Two round connectors bring power and signals into a robot's base. This part carries both and closes the end of their housing.

Requirements, from the middle of the housing's end:
- The end face is about 68 x 44 mm, with a window 60 x 29 mm with round ends.
- M3 threads at 56 x 32 mm centres, on lands that hold a foam gasket squeezed by 0.3 mm.
- Connectors 31 mm apart on the long centre line. Each has an M20 neck with one flat, 9.2 mm from its centre, a flat seal 25 mm across in front and a 24 mm nut behind.
- A connector must not turn when its plug is screwed on.
- A plug may be pulled with 100 N, and the gasket must stay tight.
- Splash water outside; 3,000 a year.

A flat plate is enough, so I laser-cut it from 5052-H32 sheet and tumble the edges. The laser cuts a D-shaped hole as easily as a round one. Each hole is 20.2 mm across with a flat 9.3 mm from its centre, and that flat stops the connector from turning.

Thickness follows from the pull. Between the screws the plate is a beam of 56 mm, loaded 12.5 mm from one end: 100 x 12.5 x 43.5 / 56 = 970 N mm. Beside the hole 23.6 mm of width is left. At 2.5 mm thick that gives 40 MPa, far below yield, and a deflection of about 0.08 mm, well inside the gasket's 0.3 mm.

The outline of 67 x 43 mm stays just inside the housing's end. Four 3.4 mm holes take the M3 screws.

CAD program (CadQuery, mm):

```python
"""Socket plate."""

import math

import cadquery as cq

CLEAR = {3: 3.4, 4: 4.5, 5: 5.5, 6: 6.6, 8: 9}
SOCKET_PITCH, SOCKET_THREAD, SOCKET_FLAT = 31, 20, 9.2  # a flat on the neck keeps a socket from turning
ENTRY_SOCKETS = [(-SOCKET_PITCH / 2, 0), (SOCKET_PITCH / 2, 0)]
SOCKET_PLATE = (67, 43)
SOCKET_PLATE_T = 2.5
SOCKET_PLATE_SCREWS = [(x, y) for x in (-28, 28) for y in (-16, 16)]


def socket_neck(height, play=0):
    radius = SOCKET_THREAD / 2 + play
    flat = SOCKET_FLAT + play
    half_chord = math.sqrt(radius**2 - flat**2)
    return (
        cq.Workplane("XY")
        .moveTo(-half_chord, flat)
        .threePointArc((0, -radius), (half_chord, flat))
        .close()
        .extrude(height)
    )


hole = socket_neck(SOCKET_PLATE_T, 0.1)
plate = (
    cq.Workplane("XY")
    .box(*SOCKET_PLATE, SOCKET_PLATE_T, centered=(True, True, False))
    .edges("|Z")
    .fillet(4.5)
    .faces(">Z")
    .workplane(origin=(0, 0, 0))
    .pushPoints(SOCKET_PLATE_SCREWS)
    .hole(CLEAR[3])
)
for x, y in ENTRY_SOCKETS:
    plate = plate.cut(hole.translate((x, y, 0)))

result = plate
```
